While the lower arm of a wafer lift works further down, the upper carriage waits on a rest at the column's left side, standing on a urethane pad 6 mm across whose centre lies 4 mm out from the column's face and 14.5 mm forward of the ball screw's axis. The pad's underside must stop 316 mm above the deck; the column offers two M3 threads, 7.5 mm deep, also 14.5 mm forward of the axis and 296.5 and 308.5 mm above the deck, and the lower carriage's edge passes 26 mm forward of the axis. Normally the rest bears little more than a 3 kg arm, but a missed slow-down brings the pad down with an estimated 190 N. The yearly need is 200, for use in clean air.

The pad reaches from 1 to 7 mm out from the column, so the block is 7 mm thick and takes its whole face. It is milled from aluminium 6061-T6, outline and slots from the outer face. In depth it covers 3 to 20 mm forward of the screw's axis, which leaves 6 mm to the passing carriage.

At 27 mm high, its top lies 7.5 mm above the upper screw. That leaves 4.25 mm of metal over the counterbore.

The M3 heads are sunk 3.3 mm, with 3.7 mm left to clamp. A full-speed landing asks 190 N / 2 = 95 N of grip from each screw. Should the block slip, the slots are 3.4 mm wide and meet the screws after 0.2 mm, so the rest height can hardly change. The slots are 8.4 mm long from front to back.

The model, in FreeCAD:

```python
"""Stop block.

x = 0 is the column's face, with -x pointing out from it; y = 0 is the ball screw's axis, with +y forward.
z = 0 is the block's mid-height, 302.5 mm above the deck.
"""

import FreeCAD as App
import Part
from FreeCAD import Vector

CLEARANCE = {3: 3.4, 4: 4.5, 5: 5.5}
COUNTERBORE = {3: 6.5, 4: 8, 5: 9.5}
SUNK = {3: 3.3, 4: 4.5, 5: 5.5}  # depth of a counterbore
REST_T = 7
REST_YS = (3, 20)
REST_H = 27
REST_HOLE_Y = 14.5
REST_PITCH = 12
REST_SLOT = 5


def slot(z, width, depth):
    """A slot along y, sunk in +x from the face at x = -REST_T."""
    x, r = -REST_T, width / 2
    y0, y1 = REST_HOLE_Y - REST_SLOT, REST_HOLE_Y
    a, b = Vector(x, y0, z - r), Vector(x, y1, z - r)
    c, d = Vector(x, y1, z + r), Vector(x, y0, z + r)
    wire = Part.Wire([
        Part.LineSegment(a, b).toShape(),
        Part.Arc(b, Vector(x, y1 + r, z), c).toShape(),
        Part.LineSegment(c, d).toShape(),
        Part.Arc(d, Vector(x, y0 - r, z), a).toShape(),
    ])
    return Part.Face(wire).extrude(Vector(depth, 0, 0))


part = Part.makeBox(
    REST_T, REST_YS[1] - REST_YS[0], REST_H, Vector(-REST_T, REST_YS[0], -REST_H / 2)
)
for width, depth in ((COUNTERBORE[3], SUNK[3]), (CLEARANCE[3], REST_T)):
    for z in (-REST_PITCH / 2, REST_PITCH / 2):
        part = part.cut(slot(z, width, depth))

result = part.removeSplitter()
Part.show(result)
```
